- Closes the underside of a benchtop machine's base and holds the lower edge of its outer shell. 200 a year.
- Datum: x from the centre, y rearward from the bridge's front, z from the bench.
- Lies under frame flanges at z 34.5 (|x| up to 264, y -400 to -8; M3 at x ±245, y -330, -180, -30) and under cross bars (M4 at x ±195, y 20 and 110).
- Shell's inner faces at |x| 268.5, with M4 screws at y -59 and -299, z 48; its front wall's back is at y -470.5, but at y -460.5 behind a recess at |x| under 152. Rear wall's inner face at y 158.5; behind y 0 keep within |x| 230.
- M10 feet at (±250, -372) and (±180, 110) clamp through it, about 140 N each.
- An electrics tray fills the middle. Right half of its outline, before its corners are rounded to 4 mm: (209,-392), (209,-355), (215,-345), (215,-28), (155,-28), (155,60), (130,85), (130,109).
- Earth studs at (-205,138) and (225,-428).

The frame carries the machine, so the floor only closes the base and locates the shell. Steel of 1.5 mm, laser cut with two bends and zinc plated, is enough; the feet merely squeeze it against the frame.

Its sides turn up to z 58 at |x| 268.5 and lie against the shell. They have 5.4 mm holes for captive M4 nuts, so the shell is screwed on from outside with nobody holding a nut.

The bends end with the frame flanges. In front, a flat tongue with 25 mm corners runs on to y -460, just short of the recess in the front wall. At the rear the sheet narrows to 456, inside the bridge.

The middle is cut to the tray's outline with 1 mm all round, so the tray comes out downward and leaves no gap for a finger. The feet pass through 11 mm holes, and the earth studs press into 4 mm ones.

The model, in build123d:

```python
"""Floor."""

from functools import cache
from build123d import *

T = 1.5  # sheet of the covers
BEND = 1.5  # its inside radius on the brake
HALF = 270  # half the width of base and bridge
INNER = 230  # half the clear width between the columns
FRONT, REAR = -472, 160
BASE_Z = 33  # underside of shell and floor
FLOOR_Z = BASE_Z + T
CORNER_R = 25
RECESS_DEEP = 10
PORT_Y = FRONT + RECESS_DEEP
SHELL_SCREWS = [(-59, 48), (-299, 48)]
FRAME_FRONT = -400
FRAME_FLANGE = 264
FLANGE_END = -8
CROSS_Y = (-387, 20, 110)
FLOOR_LIP, FLOOR_CROSS_X = 58, 195
FLOOR_FRAME_SCREWS = [(s * 245, y) for s in (-1, 1) for y in (-330, -180, -30)]
FLOOR_CROSS_SCREWS = [(s * FLOOR_CROSS_X, y) for s in (-1, 1) for y in CROSS_Y[1:]]
TRAY_GAP = 1
TRAY_EDGE = [(209, -392), (209, -355), (215, -345), (215, -28), (155, -28), (155, 60), (130, 85), (130, 109)]  # its right half, clear of the feet
FRONT_FEET = [(s * 250, -372) for s in (-1, 1)]
REAR_FOOT_X = 180
REAR_FEET = [(s * REAR_FOOT_X, CROSS_Y[2]) for s in (-1, 1)]
FLOOR_EARTHS = [(-205, 138), (225, -428)]
CLEAR = {3: 3.4, 4: 4.5, 5: 5.5, 6: 6.6, 8: 9, 10: 11}
CLINCH = {3: (4.2, 6.3, 1.5), 4: (5.4, 7.9, 2)}  # hole, body, height


def spots(side, level, points):
    """Places on the face that looks toward side; the points give the two other coordinates, in the order x, y, z."""
    axis = "XYZ".index(side[1])
    way = [int(side[0] + "1") * (k == axis) for k in range(3)]
    return [Plane((*p[:axis], level, *p[axis:]), (0, 1, 0) if axis == 0 else (1, 0, 0), way).location for p in points]


def block(x0, x1, y0, y1, z0, z1, mode=Mode.ADD):
    with Locations(((x0 + x1) / 2, (y0 + y1) / 2, (z0 + z1) / 2)):
        Box(abs(x1 - x0), abs(y1 - y0), abs(z1 - z0), mode=mode)


@cache
def turned(*profile):
    """A solid of revolution about z, from (radius, z) corners."""
    with BuildPart() as part:
        with BuildSketch(Plane.XZ):
            Polygon(*profile, align=None)
        revolve(axis=Axis.Z)
    return part.part


def sink(places, *profile):
    cutter = turned((0, 0), *profile)
    with Locations(*places):
        add(cutter, mode=Mode.SUBTRACT)


def drill(places, d, depth):
    sink(places, (d / 2, 0), (d / 2, -depth), (0, -depth))


def folded(plane, line, radii, t=T):
    """The section of a bent sheet: line is one face, the metal lies on its left, and the radii are inside radii."""
    face = [Vector(p) for p in line]
    ways = [(b - a).normalized() for a, b in zip(face, face[1:])]
    left = [Vector(-w.Y, w.X) for w in ways]
    other = [p + (a + b) * (t / (1 + a.dot(b))) for p, a, b in zip(face, [left[0], *left], [*left, left[-1]])]
    with BuildSketch(plane) as section:
        Polygon(*face, *reversed(other), align=None)
        for k, r in enumerate(radii, 1):
            inner, outer = (other[k], face[k]) if ways[k - 1].cross(ways[k]).Z > 0 else (face[k], other[k])
            fillet(section.vertices().sort_by_distance(inner)[0], r)
            fillet(section.vertices().sort_by_distance(outer)[0], r + t)
    return section.sketch


def across(y):
    """The plane of x and z at y; it extrudes toward the front."""
    return Plane.XZ.offset(-y)


def tray_outline(gap):
    with BuildSketch(Plane.XY.offset(FLOOR_Z)) as outline:
        Polygon(*TRAY_EDGE, *[(-x, y) for x, y in reversed(TRAY_EDGE)], align=None)
        fillet(outline.vertices(), 4)
        if gap:
            offset(amount=gap)
    return outline.sketch


edge = HALF - T
with BuildPart() as floor:
    line = [(-edge, FLOOR_LIP), (-edge, BASE_Z), (edge, BASE_Z), (edge, FLOOR_LIP)]
    extrude(folded(across(FRAME_FRONT), line, [BEND] * 2), amount=FLANGE_END - FRAME_FRONT, dir=(0, 1, 0))
    with BuildSketch(Plane.XY.offset(BASE_Z)) as tongue:
        with Locations((0, FRAME_FRONT)):
            Rectangle(2 * FRAME_FLANGE, FRAME_FRONT - PORT_Y - 2, align=(Align.CENTER, Align.MAX))
        fillet(tongue.vertices().group_by(Axis.Y)[0], CORNER_R)
    extrude(amount=T)
    block(-INNER + 2, INNER - 2, FLANGE_END, REAR - T, BASE_Z, FLOOR_Z)
    fillet([floor.edges().filter_by(Axis.Z).sort_by_distance((s * (INNER - 2), FLANGE_END, BASE_Z))[0] for s in (-1, 1)], 6)
    top = lambda points: spots("+Z", FLOOR_Z, points)
    extrude(tray_outline(TRAY_GAP), amount=T, dir=(0, 0, -1), mode=Mode.SUBTRACT)
    drill(top(FLOOR_FRAME_SCREWS), CLEAR[3], T)
    drill(top(FLOOR_CROSS_SCREWS), CLEAR[4], T)
    drill(top(FLOOR_EARTHS), 4, T)
    drill(top(FRONT_FEET + REAR_FEET), CLEAR[10], T)
    drill(spots("+X", edge, SHELL_SCREWS) + spots("-X", -edge, SHELL_SCREWS), CLINCH[4][0], T)

result = floor.part
```
